Inside each sealed joint of a swimming robot, one piece carries the servo and both shaft bearings and must let strain gauges read all forces and moments across the joint, with peaks of 2.8 N m about the shaft and about the crosswise y axis. From the shaft's axis (z) and the housing's ledges (z = 0, beyond y = ±24.5), it mates with 2.5 mm dowels at (−3.45, ±29), screws at (−8.5, ±27.4) and (1.6, ±27.4), two bearings of 21 x 5 mm with 23 x 1.1 mm flanges whose outer faces lie at z = 16 and −19, a servo with a 40.4 x 20 mm case and lugs at z = 5 on 49.5 x 10 mm holes round (22.9, 0), and a circuit board at x = −16 with M2 screws at y = ±22.5, z = 3. It goes in through a mouth 64 mm wide, and 36 are made a year.

For a true reading, every load must cross the gauged section. So bearings and servo sit on one hub and cradle, which hang from two feet on four beams of 3 x 6 mm, in pairs 10 mm apart.

The crosswise 2.8 N m puts 2,800 / (2 × 10) = 140 N on each beam. With 12 mm free, the root sees 140 × 6 / 18 = 47 MPa, far below the yield of 7075-T6. The gauges' grids lie 3.4 mm from the beam's middle, where 140 × 3.4 / 18 = 26 MPa gives 0.037% strain. That is still a good signal. Radii of 2.5 mm ease the roots in the windows between the beams.

Both bearings share one through bore of 21.02 mm, so they are in line; they slide in with retaining compound. Dowel holes, beams and bore are milled in one set-up, while the block still backs the thin beams. The cradle is 5 mm thick to meet the servo's lugs, and lugs on the feet take the board.

The model, in FreeCAD:

```python
"""Sensor frame."""

import math
import FreeCAD as App
import Part
from FreeCAD import Vector

SIDE = 70
WALL = 3
COLLAR_H = 1
SLIP = 0.02
BEARING_OD = 21
BEARING_FLANGE_T = 1.1
GEAR_MODULE = 1.25
TEETH = 20
GEAR_Z = 17
HUB_D, LOWER_BEARING_Z, FRAME_T, CRADLE_T = 24, -19, 6, 5
BEAM_W, BEAM_X, BEAM_SPAN, BAR_X, CRADLE_X, CRADLE_Y = 3, 3, 10, 8.7, 31.5, 27.4  # the beams stand wide apart, so that the next joint's torque can't tilt the shaft off its seals' lips
FOOT_Y = 24.5
FOOT_SCREW_X = (-8.5, 1.6)
FOOT_SCREW_Y = 27.4
INSIDE_R = 2.1
BEAM_ROOT_R = 2.5
FOOT_PIN_D = 2.5
FOOT_PIN_Y = 29
CARRIER_X = -16
CARRIER_SCREW_Y = 22.5
LUG_Y = 19.5
SERVO_L = 40.4
SERVO_W = 20
SERVO_HOLES = (49.5, 10)
SERVO_Y = 10.1
HALF = SIDE / 2
ROOM = HALF - WALL
CENTRES = GEAR_MODULE * TEETH
SERVO_X = math.sqrt(CENTRES**2 - SERVO_Y**2)
BEAM_MID = BEAM_X - BEAM_SPAN / 2
LUG_X = 2 * BEAM_MID - BAR_X  # the back of the carrier's lugs
WINDOW_X = SERVO_X - SERVO_W / 2 - 0.2  # where the cradle's arms begin
UPPER_BEARING_Z = GEAR_Z - COLLAR_H
HUB_LOW, HUB_HIGH = LOWER_BEARING_Z + BEARING_FLANGE_T, UPPER_BEARING_Z - BEARING_FLANGE_T
FOOT_SCREWS = [(x, side * FOOT_SCREW_Y) for side in (1, -1) for x in FOOT_SCREW_X]
FOOT_PINS = [(sum(FOOT_SCREW_X) / 2, side * FOOT_PIN_Y) for side in (1, -1)]
SERVO_SCREWS = [(SERVO_X + a * SERVO_HOLES[1] / 2, b * SERVO_HOLES[0] / 2) for a, b in ((1, 1), (-1, 1), (-1, -1), (1, -1))]
CARRIER_SCREWS = [(side * CARRIER_SCREW_Y, FRAME_T / 2) for side in (1, -1)]


def arc(start, end, centre, radius):
    """The short arc from start to end."""
    middle = centre + ((start - centre) + (end - centre)).normalize() * radius
    return Part.Arc(start, middle, end).toShape()


def polyline(*points):
    return Part.makePolygon([Vector(x, y, 0) for x, y in points]).Edges


def frame_plate():
    """Hub and servo cradle hang on four thin beams between two feet, whose lugs hold the carrier board."""
    beam, wall, collar = BEAM_X + BEAM_W / 2, ROOM - 0.4, HUB_D / 2 + 0.5
    window_y, fore, crook = SERVO_L / 2 + 0.25, 2 * BEAM_MID - beam, FOOT_Y - INSIDE_R
    heel = (CARRIER_X, math.sqrt(wall**2 - CARRIER_X**2))

    # rounded corner of the servo's window
    corner = Vector(WINDOW_X + INSIDE_R, window_y - INSIDE_R, 0)
    corner_low = Vector(WINDOW_X, corner.y, 0)
    corner_high = Vector(corner.x, window_y, 0)

    # rounded root of the rear beam on the collar
    root_x = fore - INSIDE_R
    root = Vector(root_x, math.sqrt((collar + INSIDE_R)**2 - root_x**2), 0)
    root_beam = Vector(fore, root.y, 0)
    root_collar = root * (collar / (collar + INSIDE_R))

    half = [arc(corner_low, corner_high, corner, INSIDE_R)]
    half += polyline((corner.x, window_y), (CRADLE_X, window_y), (CRADLE_X, CRADLE_Y), (BAR_X, CRADLE_Y), (BAR_X, collar + 0.5))
    half.append(Part.Arc(
        Vector(BAR_X, collar + 0.5, 0),
        Vector((BAR_X + beam) / 2, collar + 0.5 - (BAR_X - beam) / 2, 0),
        Vector(beam, collar + 0.5, 0),
    ).toShape())
    half += polyline((beam, collar + 0.5), (beam, wall), (0, wall))
    half.append(arc(Vector(0, wall, 0), Vector(*heel, 0), Vector(0, 0, 0), wall))
    half += polyline(heel, (CARRIER_X, LUG_Y), (LUG_X, LUG_Y), (LUG_X, crook))
    half.append(Part.Arc(
        Vector(LUG_X, crook, 0),
        Vector((LUG_X + fore) / 2, FOOT_Y, 0),
        Vector(fore, crook, 0),
    ).toShape())
    half += polyline((fore, crook), (fore, root.y))
    half.append(arc(root_beam, root_collar, root, INSIDE_R))

    edges = list(half)
    edges.append(Part.Arc(root_collar, Vector(-collar, 0, 0), Vector(root_collar.x, -root_collar.y, 0)).toShape())
    edges += [e.mirror(Vector(0, 0, 0), Vector(0, 1, 0)) for e in reversed(half)]
    edges += polyline((WINDOW_X, -corner.y), (WINDOW_X, corner.y))
    plate = Part.Face(Part.Wire(edges)).extrude(Vector(0, 0, FRAME_T))

    gap_w = BEAM_SPAN - BEAM_W
    gap = Part.makeBox(gap_w, FOOT_Y - collar, FRAME_T, Vector(BEAM_MID - gap_w / 2, collar, 0))
    gap = gap.makeFillet(BEAM_ROOT_R, [e for e in gap.Edges if e.BoundBox.ZLength > FRAME_T / 2])
    return plate.cut([gap, gap.mirror(Vector(0, 0, 0), Vector(0, 1, 0))])


frame = frame_plate()
# seat of the servo's lugs
frame = frame.cut(Part.makeBox(SIDE, SIDE, FRAME_T, Vector(WINDOW_X, -SIDE / 2, CRADLE_T)))
frame = frame.fuse(Part.makeCylinder(HUB_D / 2, HUB_HIGH - HUB_LOW, Vector(0, 0, HUB_LOW)))
# one bore, 21 G7: both F6801 slide in with retaining compound
frame = frame.cut(Part.makeCylinder((BEARING_OD + SLIP) / 2, HUB_HIGH - HUB_LOW + 2, Vector(0, 0, HUB_LOW - 1)))
frame = frame.removeSplitter()
frame = frame.makeChamfer(0.3, [e for e in frame.Edges if isinstance(e.Curve, Part.Circle) and abs(e.Curve.Radius - BEARING_OD / 2) < 0.1])

holes = []
for x, y in FOOT_PINS:
    holes.append(Part.makeCylinder(FOOT_PIN_D / 2, FRAME_T + 2, Vector(x, y, -1)))  # H7
for x, y in SERVO_SCREWS:
    holes.append(Part.makeCylinder(1.5, FRAME_T + 2, Vector(x, y, -1)))  # M3
for x, y in FOOT_SCREWS:
    holes.append(Part.makeCylinder(1.4, FRAME_T + 2, Vector(x, y, -1)))
    holes.append(Part.makeCone(1.4, 2.5, 2.5 - 1.4, Vector(x, y, FRAME_T - (2.5 - 1.4))))
for y, z in CARRIER_SCREWS:
    holes.append(Part.makeCylinder(1, LUG_X - CARRIER_X + INSIDE_R, Vector(CARRIER_X, y, z), Vector(1, 0, 0)))  # M2
for hole in holes:
    frame = frame.cut(hole)

result = frame.removeSplitter()
Part.show(result)
```
